A robot joint senses its output angle at the far end of the gearbox. This part brings the angle there. Distances run rearward from the output carrier's inner face.
- It is fixed in a blind hole on the carrier's axis: 3.98 mm, 5 deep, flat floor, with a small lead-in. A reamer may leave a slightly tight ring just above the floor.
- It carries a disc magnet, 3 across and 2 thick, magnetised across its diameter. The magnet's rear face must stand at 34.8, and its field must reach a sensor behind it.
- On the way it passes gears with 4.5 mm bores and then a shaft with a 6 mm bore. These turn at up to 3,240 rpm and must not be touched. Two loose washers of 4.2 mm bore ride on it.
- It must pull out through those bores with its magnet.
- No load but its own weight; 2,000 a year.

Ordinary steel round the magnet would draw off part of the field that the sensor needs. The rod is therefore 316 stainless, which is hardly magnetic and needs no plating. It is cut from drawn bar, faced and cupped, then ground along its length.

The diameter is 4 mm up to the taper at the front end. That is a 0.02 press in the carrier's hole and leaves 0.25 all round in the gears' bores, so the rod can be drawn out through them.

It is 39 mm long: 5 in the hole and 34 beyond it. A cup in the rear end, 3.05 across and 1.2 deep, centres the magnet for bonding. The other 0.8 stands proud, which puts the face at 34.8 and clear of the cup's 0.47 mm wall.

The front end tapers to 3.7 over its last 0.6 mm. It starts easily in the hole and clears any tight ring above the floor, so the rod seats fully and the magnet's height is right.

The part in build123d (millimetres):

```python
"""Angle rod. Its rear end is at z = 0 and z runs forward, so the carrier's inner face is at z = 34.

TARGET_Z, ROD_Z and GEAR_END_Z are distances forward from the joint's rear face; that inner face is at 41 there.
"""

from build123d import *

EDGE = 0.2
TARGET_Z = 6.2
DISC_MAGNET_T = 2
ROD_SEAT = 5
ROD_CUP_D = 3.05
ROD_CUP = 1.2
ROD_Z = TARGET_Z + DISC_MAGNET_T - ROD_CUP
GEAR_END_Z = 41
PIN_D = 4
DOWEL_LEAD, DOWEL_TIP_D = 0.6, 3.7  # the tapered ends of ISO 8734, which clear what the reamer leaves above a floor


def contour(*corners, origin=0):
    """The half section of a turned piece as (radius, z), from corners (diameter, z) or (diameter, z, chamfer)."""
    at = [Vector(c[0] / 2, c[1] - origin) for c in corners]
    points = []
    for k, corner in enumerate(corners):
        ways = [(at[n % len(at)] - at[k]).normalized() * corner[2] for n in (k - 1, k + 1)] if len(corner) > 2 else [Vector()]
        points += [(round((at[k] + way).X, 4), round((at[k] + way).Y, 4)) for way in ways]
    return points


def half_section(points):
    with BuildSketch(Plane.XZ) as section:
        Polygon(*points, align=None)
    return section.sketch


ROD_L = GEAR_END_Z + ROD_SEAT - ROD_Z
ANGLE_ROD = contour(
    (PIN_D, 0, EDGE), (PIN_D, ROD_L - DOWEL_LEAD), (DOWEL_TIP_D, ROD_L), (0, ROD_L), (0, ROD_CUP), (ROD_CUP_D, ROD_CUP), (ROD_CUP_D, 0))

with BuildPart() as rod:  # brings the output's angle back through both suns, to the magnet in its cup
    revolve(half_section(ANGLE_ROD), Axis.Z)

result = rod.part
```
